Lifted by the fingers, this pin frees a robot's column to turn; let go, it drops into a steel ring below and locks it. Heights are from the column's underside: the column's stepped hole is 15.5 mm wide up to 11.5, 13 mm up to 23 and 9 mm up to its top at 29, and the ring has 10 mm holes from 2 to 12 below, joined by a track 2 deep in which the lifted pin must slide, while a spring of 12 mm outside and 10 mm inside diameter presses down from the roof at 23, needs 18 mm of length at home and gives 19 to 27 N. Stops of the arm hit the pin sideways with up to 3.3 kN, again and again, and 600 are made a year.

The side load decides this pin. Its 9.8 mm nose fills the ring's hole but for 0.2 mm and bears over 4.5 mm, centred 4.25 mm below the column. That bends it with 3300 × 4.25 = 14 N m, or 152 MPa where it meets the collar. The corner there is sharp and the load repeats, so I turn the pin from quenched and tempered 42CrMo4 bar and blacken it.

The collar, 15.4 mm across and 5 mm thick, passes the load into the column, carries the spring and limits the lift to 6.5 mm. The tip then still hangs 1.5 mm down, inside the track. A 15° taper over the last 1.5 mm helps the nose find its hole.

The 8.9 mm stem runs up through the spring and stands 34 mm out of the column. It also keeps the pin upright: the side load lies 6.75 mm below the collar's middle, so the stem presses on its 9 mm hole, 23.5 mm above that middle, with 3300 × 6.75 / 23.5 = 948 N. Over the 21 mm down to the collar this bends the stem with 20 N m, or 288 MPa, nearly twice the nose's stress. A sharp corner there would about triple that, to some 860 MPa, so this one, the pin's weakest place, has a radius of 0.5 mm, for which the spring's bore leaves room. The radius still about doubles the stress, to 580 MPa. That is below the 750 MPa at which the bar yields, but near what it bears for ever if struck from both sides, so a trial with repeated blows is still to be done. Three grooves near its top give the fingers a hold.

The model, in build123d:

```python
"""Stop pin. The tapered nose finds the hole, the collar takes the spring, and three grooves give the fingers a hold.
Z runs up from the robot's foot; the column's underside, from which the brief counts, lies at z = 142."""

import math
from build123d import *

LEAD_IN = 0.5
COLUMN_Z = 142
STOP_STEM_D = 9
STOP_PIN_TOP = 205
STOP_HOLE = 10
STOP_PLAY = 0.2
STOP_TIP = 134
STOP_NOSE = 1.5
STOP_TAPER = 15
STOP_GRIPS = (191, 195, 199)
STOP_COLLAR_D = 15.5
STOP_COLLAR_Z = 147
STOP_ROOT_R = 0.5  # where the stem meets the collar, the pin's weakest place; it must stay inside the spring's 10 mm bore


def half_section(points):
    """The (radius, z) outline of a turned piece, ready to revolve about Z."""
    return Plane.XZ * Face(Wire.make_polygon(points))


def steps(start, *lengths, edge=LEAD_IN):
    """The (radius, z) outline of a solid shaft from its (diameter, end[, chamfer]) steps; every outer corner is chamfered."""
    points, z = [(0, start)], start
    for k, (d, end, *own) in enumerate(lengths):
        before, after = lengths[k - 1][0] if k else 0, lengths[k + 1][0] if k + 1 < len(lengths) else 0
        c = own[0] if own else edge
        a, b = (min(c, (d - other) / 2) if d - other > 0.5 else 0 for other in (before, after))
        points += [(d / 2 - a, z), (d / 2, z + a), (d / 2, end - b), (d / 2 - b, end)]
        z = end
    points.append((0, z))
    return [p for k, p in enumerate(points) if not k or math.dist(p, points[k - 1]) > 1e-6]


nose, stem = STOP_HOLE - STOP_PLAY, STOP_STEM_D - 0.1
grips = [step for z in STOP_GRIPS for step in ((stem, z, 0), (stem - 1.4, z + 2))]
outline = steps(STOP_TIP + STOP_NOSE, (nose, COLUMN_Z, 0), (STOP_COLLAR_D - 0.1, STOP_COLLAR_Z), *grips, (stem, STOP_PIN_TOP))
with BuildPart() as pin:
    revolve(half_section([(0, STOP_TIP), (nose / 2 - STOP_NOSE * math.tan(math.radians(STOP_TAPER)), STOP_TIP), *outline[1:]]), Axis.Z)
    fillet([e for e in pin.edges().filter_by(GeomType.CIRCLE) if abs(e.center().Z - STOP_COLLAR_Z) < 0.01 and abs(e.radius - stem / 2) < 0.01], STOP_ROOT_R)

result = pin.part
```
